An electric actuator sits on top of a gate valve whose stem rises as it opens. This part carries the turning motion from the actuator down to the valve's stem nut, round the rising stem. Heights start at the nut's top face.

- Nut, brass: 34.9 mm outside, 22 mm bore, with a slot 12 mm wide and 9.5 deep across its top.
- Stem: 20 mm in diameter. Its tip rises to height 55, or 56 when driven by hand to the stop.
- Actuator shaft: a 22 mm square socket, 25 mm deep, opening downward at height 76. No thrust may reach it.
- Surroundings: a fixed tube of 42 mm bore.
- Torque: 50 N m, about 100 N m if the drive stalls, at 10 rpm.
- Valve and actuator must come apart by a straight lift.
- Number needed: 2,000 a year.

The stem needs the middle and the fixed tube limits the outside, so the coupling is a thick sleeve, closed at the top and carrying a square. It is turned from C45 bar, with the square and dogs milled.

The sleeve is 40 mm outside, 1 mm clear of the tube. Its 23 mm bore ends at height 60.5, 5.5 mm above the open stem. A 14 mm roof joins it to the square.

The shoulder at 74.5 mm leaves 1.5 mm below the actuator's shaft, so no thrust passes. The 21.9 mm square is 21 mm long and enters the socket by 19.5 mm. At 100 N m it sees about 16 × 100,000 / (π × 21.9³) = 48 MPa.

Two dogs, 11.8 mm wide and 9 long, drop into the nut's slot. At a mean lever of 13 mm each pushes with 3.8 kN, or about 3,800 / (6.5 × 9) = 65 MPa on the brass.

Nothing is fastened, so the actuator lifts straight off.

The model, in build123d:

```python
"""Coupling."""

from build123d import *

STEM_D = 20
DOG_W = 12
DOG_H = 9
COUPLING_D, COUPLING_L, SQUARE, SQUARE_L = 40, 74.5, 22, 21
CUT = Mode.SUBTRACT
DOWN = (Align.CENTER, Align.CENTER, Align.MAX)


def level(z, way=1):
    return Plane((0, 0, z), (1, 0, 0), (0, 0, way))


def spin(profile, plane=Plane.XY, mode=Mode.ADD):
    """Revolves (radius, height) corners about the plane's normal; a third number rounds that corner."""
    with BuildSketch(Plane(plane.location * Plane.XZ.location)) as section:
        Polygon(*[p[:2] for p in profile], align=None)
        for r, z, radius in (p for p in profile if len(p) == 3):
            fillet(section.vertices().sort_by_distance((r, z, 0))[0], radius)
    revolve(section.sketch, Axis(plane.origin, plane.z_dir), mode=mode)


def turned(outside, inside=None):
    """A round piece from its outside and its bore, both listed upward."""
    with BuildPart() as piece:
        spin(outside + (inside or [(0, outside[0][1]), (0, outside[-1][1])])[::-1])
    return piece.part


def holes(plane, places, d, depth):
    with Locations(plane), Locations(*places):
        Cylinder(d / 2, depth, align=DOWN, mode=CUT)


COUPLING_OUT = [(COUPLING_D / 2 - 1, -DOG_H), (COUPLING_D / 2, 1 - DOG_H), (COUPLING_D / 2, COUPLING_L - 1), (COUPLING_D / 2 - 1, COUPLING_L),
                (14, COUPLING_L), (14, COUPLING_L + SQUARE_L - 2), (12, COUPLING_L + SQUARE_L)]
COUPLING_BORE = (STEM_D + 3, COUPLING_L - 14)  # diameter, height of its roof

with BuildPart() as coupling:
    add(turned(COUPLING_OUT))
    holes(level(COUPLING_BORE[1]), [(0, 0)], COUPLING_BORE[0], COUPLING_L)
    with GridLocations(1, DOG_W - 0.2 + 20, 1, 2):
        Box(COUPLING_D, 20, DOG_H, align=DOWN, mode=CUT)
    with BuildSketch(level(COUPLING_L)):
        Circle(COUPLING_D / 2)
        Rectangle(SQUARE - 0.1, SQUARE - 0.1, mode=CUT)
    extrude(amount=SQUARE_L, mode=CUT)

result = coupling.part
```
